This disc couples a scrubbing pad to its motor and feeds water into the pad. Heights are from the pad's upper face.

- Pad: 254 mm across, 20 mm thick, with an 82.5 mm hole.
- A bought retainer holds the pad's middle from below, pinched to 5.5 mm. Its three hooks, 10 mm wide at 36 mm radius, snap over a 3.5 mm floor.
- Drive: a 50 mm hexagon hub whose lower face is at 6.6 mm and whose hexagon is 20 mm high. Its magnets lift a steel disc, 48 × 3 mm, held in the holder by a central M5 screw.
- Torque: 6 N m, 14 N m peak, at 200 rpm.
- Water drips from 46 mm up, 60 mm off the axis.
- The deck plate lies at 56 mm; its skirt has a radius of 140 mm.
- Detergent, grit. 3,000 a year.

Hub socket, gutter, ribs and spikes in one wet piece call for injection moulding. Polypropylene stands the detergent, and 3,000 a year repay the tool.

The floor is 3.5 mm, as the retainer's hooks need, with three windows for them. A collar 84 mm across stretches the pad's hole slightly and centres the pad. A hexagon socket with 0.2 mm of play per flat takes the hub, and widens upward for draft.

Water lands inside a gutter wall of 72 mm radius and is flung against it. It leaves through six 7 mm holes at the wall's foot, straight into the pad.

54 spikes, 5 mm long, drive the pad. At 14 N m each bears about 14,000 / 4,944 = 2.8 N. They stand in three rings, most of them far out, where the lever is long. Twelve ribs outside the gutter stiffen the disc, whose 248 mm rim stays inside the pad's edge.

The model, in CadQuery:

```python
"""Pad holder. Its underside is z = 0. Water is flung to the gutter wall and runs through six holes at its foot into the pad, which the spikes drive."""

from math import cos, radians, tan
import cadquery as cq

PAD_D = 254
PAD_HOLE = 82.5
PAD_NIP = 5.5
HOOK_R = 36
HOOK_W = 10
HUB_HEX = 50
SPIKE_RINGS = ((56, 12), (88, 18), (112, 24))  # radius, count
HOLDER_T = 3.5

rim, collar, gutter = PAD_D / 2 - 3, PAD_HOLE / 2 + 1, 72
holder = (
    cq.Workplane("XZ")
    .polyline([(2.75, 0), (collar - 2.6, 0), (collar - 2.4, 0.3 - PAD_NIP), (collar - 0.2, 0.3 - PAD_NIP), (collar, 0), (rim, 0), (rim - 0.3, 11), (rim - 2.8, 11), (rim - 3, HOLDER_T),
               (gutter + 3, HOLDER_T), (gutter + 2.5, 28), (gutter + 0.5, 28), (gutter, HOLDER_T), (2.85, HOLDER_T)])
    .close()
    .revolve(360, (0, 0, 0), (0, 1, 0))
)

corners = 1 / cos(radians(30))  # width over corners / width over flats
hub = cq.Workplane("XY", origin=(0, 0, HOLDER_T)).polygon(6, (HUB_HEX + 7) * corners).extrude(22, taper=1)
socket = (
    cq.Workplane("XY", origin=(0, 0, HOLDER_T))
    .polygon(6, (HUB_HEX + 0.4) * corners)
    .workplane(offset=22)
    .polygon(6, (HUB_HEX + 0.4 + 2 * 22 * tan(radians(0.6))) * corners)
    .loft(ruled=True)
)
holder = holder.union(hub).cut(socket)

sections = [
    cq.Sketch().push([((gutter + 1.5 + outer) / 2, 0)]).rect(outer - gutter - 1.5, wide).moved(cq.Location((0, 0, z)))
    for z, outer, wide in ((HOLDER_T - 1, rim - 1.5, 2.6), (10, rim - 1.6, 2.35), (24, gutter + 5, 1.85))
]
rib = cq.Workplane("XY").placeSketch(*sections).loft(ruled=True).val()
holder = holder.union(cq.Workplane("XY").polarArray(0, 15, 360, 12).eachpoint(lambda loc: rib.moved(loc)))

drain = cq.Solid.makeCone(3.4, 3.6, 10, cq.Vector(0, 0, -5))
holder = holder.cut(cq.Workplane("XY").polarArray(gutter - 4, 30, 360, 6).eachpoint(lambda loc: drain.moved(loc)))

spike = cq.Solid.makeCone(0.7, 1.6, 5, cq.Vector(0, 0, -5))
for radius, count in SPIKE_RINGS:
    holder = holder.union(cq.Workplane("XY").polarArray(radius, 0, 360, count).eachpoint(lambda loc: spike.moved(loc)))

# windows for the retainer's hooks
flare = 2 * HOLDER_T * tan(radians(1))
window = (
    cq.Workplane("XY")
    .rect(4, HOOK_W + 1)
    .workplane(offset=HOLDER_T)
    .rect(4 + flare, HOOK_W + 1 + flare)
    .loft(ruled=True)
    .val()
)
holder = holder.cut(cq.Workplane("XY").polarArray(HOOK_R - 2, 30, 360, 3).eachpoint(lambda loc: window.moved(loc)))

result = holder
```
